The folding arms of a small quadcopter must click into place, open and folded. Each turns on an upright hinge, and its root is a plastic ring of 5.4 mm radius with two V notches. Their flanks stand 40° either side of the middle and would meet 3.75 mm from the axis; a 0.9 mm radius rounds the bottom. Each notch lies 2.5° beyond the arm's stop, so that the spring draws the arm against it.

Design the spring that presses into them. It should hold about 0.11 N m, still press at the bottom of a notch, and survive folding before and after every flight.

Its room lies beside the ring. Two supports start 12.5 mm either side of the hinge, with faces 6.83 mm from the axis. End walls are 27.2 mm apart, and the height is 3.6 mm. Two Ø1.4 pins stand 5.8 mm from the axis, 8 mm either side, to keep it in. 120,000 a year, outdoors, dry.

A plastic finger under constant load would creep, so this is a steel leaf: stainless 420, stamped and bent soft, then hardened.

It is 27 mm long, 3.5 high and 0.4 thick, and rests on the supports over a 25 mm span. In the middle a nose with 60° legs and a 1.25 mm outer radius reaches into the ring. Unloaded, its tip would stand 3.85 mm from the axis. Between both flanks of a notch it would rest at 4.45 mm, bent by 0.6 mm. The arm stops 2.5° short of that, so the nose bears on one flank, 4.77 mm from the axis: the leaf is still bent by about 0.9 mm and draws the arm against its stop.

The nose's longer path softens the leaf to about 9 N/mm. Between the notches it bends up to 1.55 mm and presses with 14 N. The stress is then 14 × 25/4 ÷ (3.5 × 0.4²/6) = 940 MPa, and somewhat more inside the bend. That is why it must be hardened. The 0.11 N m remains to be tested.

The pins overlap its face by 0.1 mm and clip it in.

CAD program (FreeCAD, mm):

```python
"""Detent spring. The hinge's axis is z. The leaf is drawn straight, so its nose stands as far into the ring as it is sprung."""

import FreeCAD as App
import Part
from FreeCAD import Vector
from math import cos, radians, sin, tan

RING_R = 5.4
DETENT_X = 6.4
DETENT_L = 27
DETENT_T = 0.4
DETENT_H = 3.5
DETENT_BEND, DETENT_LEG = 0.85, 60  # inner radius of its bends, and the slope of the nose's legs
NOTCH_DEEP = 0.95
PRELOAD = 0.6


def outline(points, z=0):
    """A closed wire at height z through points (x, y, corner radius)."""
    spots, corners = [Vector(p[0], p[1], z) for p in points], []
    for k, p in enumerate(spots):
        a, b = (spots[k - 1] - p).normalize(), (spots[(k + 1) % len(spots)] - p).normalize()
        r, half = (*points[k], 0)[2], a.getAngle(b) / 2
        if cos(half) > 1e-6:
            corners.append((p + a * (r / tan(half)), p + (a + b).normalize() * (r / sin(half) - r), p + b * (r / tan(half))) if r else (p,))
    edges = []
    for corner, following in zip(corners, [*corners[1:], corners[0]]):
        if len(corner) == 3:
            edges.append(Part.Arc(*corner).toShape())
        edges.append(Part.LineSegment(corner[-1], following[0]).toShape())
    return Part.Wire(edges)


NOSE_R = DETENT_BEND + DETENT_T
DETENT_NOSE = DETENT_X - (RING_R - NOTCH_DEEP - PRELOAD)  # its height over the leaf

leg, back, end = radians(DETENT_LEG), -DETENT_X - DETENT_T, DETENT_L / 2
apex = DETENT_NOSE + NOSE_R * (1 / cos(leg) - 1)
heel = apex / tan(leg)
back_heel = heel - DETENT_T * tan(leg / 2)
profile = outline([(-DETENT_X, -end), (-DETENT_X, -heel, DETENT_BEND), (apex - DETENT_X, 0, NOSE_R), (-DETENT_X, heel, DETENT_BEND), (-DETENT_X, end),
                   (back, end), (back, back_heel, NOSE_R), (apex - DETENT_X - DETENT_T / cos(leg), 0, DETENT_BEND), (back, -back_heel, NOSE_R), (back, -end)])
detent = Part.Face(profile).extrude(Vector(0, 0, DETENT_H))

result = detent
Part.show(result)
```
